A link between the steering rack and a front wheel of a delivery robot must push and pull up to 2,000 N when the wheel is jammed against a kerb, and its length must be adjustable to set the toe. Its two ball joints are bought: their centres lie 148 mm apart, and each has an M10 female thread 20 mm deep, whose face lies 36 mm from the ball at the rack and 43 mm from the ball at the wheel, with a 5 mm lock nut against each face. The link works in road spray, two to a robot and 300 a year.

Between the faces of the two joints there are 148 − 36 − 43 = 69 mm. I let the rod enter each thread by 15 mm, one and a half diameters, which makes it 99 mm long and leaves 5 mm of depth for adjustment.

It is turned from C45 bar and plated. The M10 thread's stress area is 58 mm², so 2,000 N gives 35 MPa, and a rod this short is far from buckling. Strength is not what sets its size; the bought threads are.

Each end is threaded for 28 mm: 15 mm in the joint, 5 mm for the lock nut and 8 mm over, so the nut can be backed off while the toe is set. The middle stays thicker, at 12.7 mm, and has a 4.5 mm cross hole for a bar: the rod turns together with the rack's ball joint, and screws in or out at the wheel's. The ends are chamfered by 1.2 mm to start the threads.

The part in OpenSCAD (millimetres):

```openscad
// Tie rod.
// M10 at both ends, and a cross hole for the bar that sets the toe.

$fn = 96;

WHEELBASE = 680;
AXLE_Y = WHEELBASE / 2;
KINGPIN_X = 285;
STEER_ARM = 100;
STEER_SPLAY = 25;
ROD_END_L = 43;  // ISO 12240-4, series K, M10
RACK_AHEAD = 82;
RACK_TRAVEL = 47.5;
RACK_BALL = 19.5;
HOUSING_X = 112;
RACK_HALF = HOUSING_X + RACK_TRAVEL + 0.5;
RACK_Y = -AXLE_Y - RACK_AHEAD;
ARM_TIP = [KINGPIN_X + STEER_ARM * sin(STEER_SPLAY), -AXLE_Y - STEER_ARM * cos(STEER_SPLAY)];
RACK_TIP = [RACK_HALF + RACK_BALL, RACK_Y];
SOCKET_L = 36;
ROD_IN = 15;
TIE_ROD = norm(ARM_TIP - RACK_TIP) - SOCKET_L - ROD_END_L + 2 * ROD_IN;

THREAD_R = 5;
THREAD_CHAMFER = 1.2;
BODY_R = 6.35;
BODY_CHAMFER = 0.6;
HOLE_R = 2.25;
eps = 1;

// A round bar about z, centred on the origin, chamfered at both ends.
module chamfered_bar(r, length, chamfer) {
    half = length / 2;
    rotate_extrude()
        polygon([
            [0, -half], [r - chamfer, -half], [r, chamfer - half],
            [r, half - chamfer], [r - chamfer, half], [0, half]
        ]);
}

module tie_rod() {
    thread = ROD_IN + 13;
    difference() {
        union() {
            chamfered_bar(THREAD_R, TIE_ROD, THREAD_CHAMFER);
            chamfered_bar(BODY_R, TIE_ROD - 2 * thread, BODY_CHAMFER);
        }
        rotate([0, 90, 0])
            cylinder(r = HOLE_R, h = 2 * (BODY_R + eps), center = true);
    }
}

tie_rod();
```
